A sealed camera housing has to hang crosswise in front of a bulkhead on an underwater vehicle. The housing is a clear cylinder, 70 mm across, with flat plastic ends 152 mm apart, and weighs about half a kilogram.

Take its axis and middle as datum. Each end has two M4 threads, 12 mm ahead of and behind the axis and 4 below it. The bulkhead's face is 49 mm behind the axis, with M5 threads 55 mm either side of the middle, level with the axis. Foam floats stand 82 mm from the middle on both sides, with their undersides 1 mm above the axis, so a key can reach the M4 screws beneath them. An aluminium angle across the bulkhead reaches up to 10.5 mm below the axis, and a cable gland and a plug on the housing's ends reach nearly as high.

The camera looks ahead, up and down through the cylinder, so nothing may cross in front of it. Volunteers must be able to take the housing out forward. Allow a 100 N knock on it. Fresh water, 40 a year.

The camera needs its cylinder free all round the front, so only the flat ends can be held. A U-shaped strip, open forward, does that: four screws out, and the housing slides ahead.

I cut it from 3 mm 5052-H32 aluminium, 20 mm wide, and bend it twice at 4 mm inside radius; this alloy bends cold without cracking. It is then anodised. The legs stand 152 mm apart inside and 158 outside, which leaves 3 mm to each float. They are 69 mm long, 8 mm past the front screws, with rounded ends. The strip's lower edge clears the angle on the bulkhead by 0.5 mm, so it can't be made wider downward.

A 100 N pull forward puts 50 N on each leg, about 22 mm outside the bulkhead screw: 1.1 N m. Beside the screw's hole 14.5 x 3 mm is left, which sees 52 MPa. An upward knock twists the strip outside the screw to 3.3 x 50 x 49 / (20 x 3²) = 45 MPa. A knock at one end of the housing can double both, to 104 and 90 MPa, which is still below yield, though the twist only just: H32 sheet to the American standard has at least 160 MPa, or about 92 in shear. European H32 may have only 130, or 75 in shear, and the strip could then keep a slight twist, so the sheet must be ordered with at least 160 MPa on its certificate. Soft 5052 would bend.

The housing's back stays 14 mm from the bulkhead, so the M5 heads on the strip clear it by about 8 mm.

The part in CadQuery (millimetres):

```python
"""Pod bracket: it holds the camera housing, here called the pod.

The origin lies on the bulkhead's face, 49 mm behind the middle of the housing's axis; x runs along that axis, y up and z forward.
"""

import cadquery as cq


def pair(u, v):
    return [(-u, v), (u, v)]


FORE = (1, 0, 0)  # forward on the vehicle, whose axes FRONT_X and POD_AT use too; on the bracket this is x, along the housing
CLEAR_M4 = 4.5
CLEAR_M5 = 5.5
SHEET = 12
FRONT_X = 327
POD_AT = (382, 0, 141)
POD_TUBE_L = 128
POD_FLANGE = 12
POD_HALF = POD_TUBE_L / 2 + POD_FLANGE
POD_SCREWS = pair(12, -4)  # a key reaches them under the nose floats, and the pod then draws out forward
BRACKET_T, BRACKET_R, BRACKET_W, BRACKET_L = 3, 4, 20, 69
BRACKET_SCREWS = pair(55, POD_AT[2])
POD_STAND = POD_AT[0] - FRONT_X - SHEET / 2

channel = (
    cq.Workplane("XY")
    .box(2 * POD_HALF, BRACKET_W, BRACKET_L, centered=(True, True, False))
    .edges("|Y and <Z")
    .fillet(BRACKET_R)
    .translate((0, 0, BRACKET_T))
)
bulkhead_holes = (
    cq.Workplane("XY")
    .pushPoints([(u, 0) for u, _ in BRACKET_SCREWS])
    .circle(CLEAR_M5 / 2)
    .extrude(BRACKET_T)
)
pod_holes = (
    cq.Workplane(cq.Plane(origin=(0, 0, 0), xDir=(0, 1, 0), normal=FORE))
    .pushPoints([(v, POD_STAND + u) for u, v in POD_SCREWS])
    .circle(CLEAR_M4 / 2)
    .extrude(2 * POD_HALF, both=True)
)

bracket = (
    cq.Workplane("XY")
    .box(2 * (POD_HALF + BRACKET_T), BRACKET_W, BRACKET_L, centered=(True, True, False))
    .edges("|Y and <Z")
    .fillet(BRACKET_R + BRACKET_T)
    .cut(channel)
    .faces(">Z")
    .edges("|X")
    .fillet(5)
    .cut(bulkhead_holes)
    .cut(pod_holes)
)

result = bracket
```
